- Carries a navigation scanner on top of a truck's pole and lets a fitter set it level, as the welded pole never stands quite true.
- Datum: the pole's axis.
- Below: a flange 170 mm in diameter with three 6.6 mm holes on a 144 mm circle, the first at 90°. The gap to it may be up to 35 mm.
- Above: the scanner, 120 mm in diameter and 1.9 kg, with three M6 threads from below on a 90 mm circle, the first at 30°.
- The scanner's plug and cable go down through the middle; the flange's cable hole is 40 mm.
- Adjustment must be possible with the scanner mounted, using ordinary spanners.
- Indoors, with vibration from travel. 60 a year.

Three points define a plane, so the plate stands on three M6 screws. A nut under the plate clamps it against each screw's head, and nuts above and below the flange set the height. On a 144 mm circle the points form a triangle 108 mm high. One turn of a nut is 1 mm, which tilts the scanner by about 0.5°: fine enough to set by hand.

The plate is a disc of 170 mm, like the flange below. The levelling screws then stand 12 mm outside the scanner's edge, so a spanner reaches their heads with the scanner in place. The scanner's own three holes lie on the inner circle, turned 60° from the others, so no two screws crowd each other.

A 40 mm hole in the middle passes plug and cable.

I laser-cut it from 10 mm aluminium 5052. That is light at the top of a tall pole, and stiff enough for 1.9 kg. It is painted to match the pole.

The part in CadQuery (millimetres):

```python
"""Levelling plate."""

import cadquery as cq

POLE_WAY = 40
HEAD_D = 170
HEAD_T = 10
LEVEL_PCD = 144
NAV_PCD = 90
CLEAR = {3: 3.4, 4: 4.5, 5: 5.5, 6: 6.6, 8: 9, 10: 11, 12: 13.5, 16: 17.5}

plate = (
    cq.Workplane("XY")
    .circle(HEAD_D / 2)
    .circle(POLE_WAY / 2)
    .extrude(HEAD_T)
)

for pcd, start in [(LEVEL_PCD, 90), (NAV_PCD, 30)]:
    plate = plate.cut(
        cq.Workplane("XY")
        .polarArray(pcd / 2, start, 360, 3)
        .circle(CLEAR[6] / 2)
        .extrude(HEAD_T)
    )

result = plate
```
